Design the large gear of a robot's waist drive. It passes the motor's torque to a hollow reducer and lets a cable pipe through. Heights are from the face of the reducer's input flange, 94 mm across.

- Pinion: module 1.5, 24 teeth, 20° pressure angle, 96 mm centre distance, face from −1 to 15 mm. Ratio 104:24. The mesh needs 0.09 mm of backlash, 0.06 of it already cut on the pinion.
- Reducer input: a 60 mm spigot, 3.5 mm high, and six M5 threads on an 82 mm circle.
- Support bearing: 60 × 78 × 10 mm, from height 18 to 28.
- A fixed pipe, 50 mm across, passes through.
- Housing: 166 mm bore, ceiling at height 18 outside the bearing.
- Peak torque 38 N·m at up to 810 rpm, in grease, for 15,000 hours.
- 1,500 a year.

With 104 teeth of module 1.5, the gear is 156 mm on its pitch circle and 159 mm over the tips, 3.5 mm clear of the housing. Peak torque puts 38 / 0.078 = 490 N on a tooth. Over a 14 mm face that bends it with about 50 MPa, so wear decides the steel: 16MnCr5, hobbed and then carburised. The pinion overlaps the face by 1 mm at either end.

The teeth run as hardened, while the seats are ground. This gear's teeth are thinned by the remaining 0.03 mm.

Underneath, a 60 mm recess 4 mm deep centres the gear on the spigot. The rest of the bore is 53 mm, 1.5 mm clear of the pipe. Six counterbores sink the M5 heads below the upper face, with 8 mm of steel under them. A 66 mm shoulder, 4 mm high, carries the bearing's inner ring at height 18, and a 60 mm journal takes the ring with a light press.

The model, in CadQuery:

```python
"""Centre gear; z = 0 is the face of the reducer's input flange."""

import math
import cadquery as cq

LEAD_IN = 0.5
JOURNAL = 0.006
J1_INPUT = 60
BEARING_BORE = 60
MODULE, TEETH, FACE_WIDTH = 1.5, 104, 14
THINNED = 0.03  # this gear's share of the backlash, once hardened


def polar(radius, angle):
    return radius * math.cos(math.radians(angle)), radius * math.sin(math.radians(angle))


def tooth_gaps():
    """What the hob takes from a blank: 20 degree involute teeth, one of them on +x."""
    pitch_r = MODULE * TEETH / 2
    base, root, tip = pitch_r * math.cos(math.radians(20)), pitch_r - 1.25 * MODULE, pitch_r + 1.1 * MODULE

    def involute(r):
        return math.degrees(math.sqrt(max(r / base, 1) ** 2 - 1) - math.acos(min(base / r, 1)))

    def half(r):
        return 90 / TEETH - math.degrees(THINNED / 2 / pitch_r) + involute(pitch_r) - involute(r)

    radii = [root + (tip - root) * k / 5 for k in range(6)]
    outline = cq.Workplane("XY").circle(tip + 1).moveTo(*polar(root, -half(root)))
    for k in range(TEETH):
        a = 360 * k / TEETH
        rise, fall = ([polar(r, a + way * half(r)) for r in radii] for way in (-1, 1))
        onward = polar(root, a + 360 / TEETH - half(root))
        outline = (
            outline.spline(rise[1:], includeCurrent=True)
            .lineTo(*fall[-1])
            .spline(fall[-2::-1], includeCurrent=True)
            .lineTo(*onward)
        )
    return outline.close().extrude(FACE_WIDTH)


tip_r, shoulder_r, journal_r = 159 / 2, 66 / 2, (BEARING_BORE + JOURNAL) / 2
seat_r, bore_r = J1_INPUT / 2, 53 / 2

# The half section (r, z), with a lead-in on each free edge
half_section = [
    (tip_r - LEAD_IN, 0),
    (tip_r, LEAD_IN),
    (tip_r, FACE_WIDTH - LEAD_IN),
    (tip_r - LEAD_IN, FACE_WIDTH),
    (shoulder_r, FACE_WIDTH),
    (shoulder_r, 18 - LEAD_IN),
    (shoulder_r - LEAD_IN, 18),
    (journal_r, 18),
    (journal_r, 28 - LEAD_IN),
    (journal_r - LEAD_IN, 28),
    (bore_r + LEAD_IN, 28),
    (bore_r, 28 - LEAD_IN),
    (bore_r, 4 + LEAD_IN),
    (bore_r + LEAD_IN, 4),
    (seat_r, 4),
    (seat_r, LEAD_IN),
    (seat_r + LEAD_IN, 0),
]

gear = (
    cq.Workplane("XZ")
    .polyline(half_section)
    .close()
    .revolve(360, (0, 0, 0), (0, 1, 0))
    .cut(tooth_gaps())
)

# Centre gear screws, M5
gear = (
    gear.copyWorkplane(cq.Workplane("XY", origin=(0, 0, FACE_WIDTH)))
    .polarArray(41, 0, 360, 6)
    .cboreHole(5.5, 10, 6)
)

result = gear
```
